A stirrer's switch box is closed from below by a shallow steel tray, 0.8 mm thick. I need the piece inside that ties this tray to the box's two sides and earths it.

Heights are from the tray's underside. The sides are 1 mm steel with their inner faces 40 mm apart. Each has a 3.3 mm hole, 14 mm up and 12.5 mm right of the middle, seen from outside. Laps of the end walls cover the sides' inner faces from 21 mm either way of the middle. The tray's floor is flat over 39.8 mm between the sides.

The switch and fuse holder fill the space within 15.5 mm of the centre plane from 4.9 mm up. It goes in with the tray, from below. Setting the stirrer down on the tray puts up to 27 N through it. Yearly need: 3,000, with no press tool unless it pays.

The tray needs a foot on its floor and a leg at each side, which makes a U. It is laser-cut from 1 mm DC01 and bent twice, so it needs no tool of its own. The foot is spot-welded to the tray, and a 3.2 mm steel blind rivet goes through each leg. The holes stay free of paint, so the rivets carry the earth.

The U is 39.6 mm across the outside. That leaves 0.2 mm a side for sliding in, which the rivets pull shut. Its 38 mm width passes between the laps with 2 mm to spare at each edge.

The legs reach 21 mm up, 7 mm above the holes' centres. The holes lie 9.7 mm clear of the bends, so they can be cut in the flat. They sit diagonally, so the U is the same turned end for end and can't be welded in the wrong way round.

Even if one rivet took all 27 N, the sheet would see 27 / (3.2 x 1) = 8.4 MPa.

CAD program (OpenSCAD, mm):

```openscad
// Cover strap. Z = 0 is the foot's underside, on the tray's floor, 0.8 mm above the tray's underside.
// STRAP_H and POP_H are from the tray's underside.

$fn = 96;

SHEET = 1;     // strap and the box's sides
BEND_R = 0.8;
BOX_W = 42;
COVER_T = 0.8;
STRAP_W = 38;
STRAP_H = 21;
STRAP_PLAY = 0.2;
POP_X = 12.5;
POP_H = 14;
POP_HOLE = 3.3;
CORNER_R = 3;
eps = 0.01;

half = BOX_W / 2 - SHEET - STRAP_PLAY;
top = STRAP_H - COVER_T;

function arc(x, y, radius, start) =
    [for (i = [0 : $fn / 4])
        let (a = start + i * 360 / $fn)
        [x + radius * cos(a), y + radius * sin(a)]];

// Rectangle that stands on y = 0, with its two lower corners rounded.
module round_bottom(width, height, radius) {
    polygon(concat(
        arc(-width / 2 + radius, radius, radius, 180),
        arc(width / 2 - radius, radius, radius, 270),
        [[width / 2, height], [-width / 2, height]]
    ));
}

// Section of bent sheet, open at the top.
module strip() {
    difference() {
        round_bottom(2 * half, top + eps, BEND_R + SHEET);
        translate([0, SHEET])
            round_bottom(2 * (half - SHEET), top, BEND_R);
    }
}

module strap() {
    difference() {
        intersection() {
            rotate([90, 0, 90])
                linear_extrude(STRAP_W + 2 * eps, center = true)
                    strip();
            // Width of the strap, with the upper corners of both legs rounded
            rotate([90, 0, 0])
                linear_extrude(2 * half + 2, center = true)
                    translate([0, top])
                        mirror([0, 1])
                            round_bottom(STRAP_W, top + 1, CORNER_R);
        }
        // One pop rivet hole in each leg
        for (a = [0, 180])
            rotate([0, 0, a])
                translate([POP_X, -half + SHEET / 2, POP_H - COVER_T])
                    rotate([90, 0, 0])
                        cylinder(h = 2 * SHEET, d = POP_HOLE, center = true);
    }
}

strap();
```
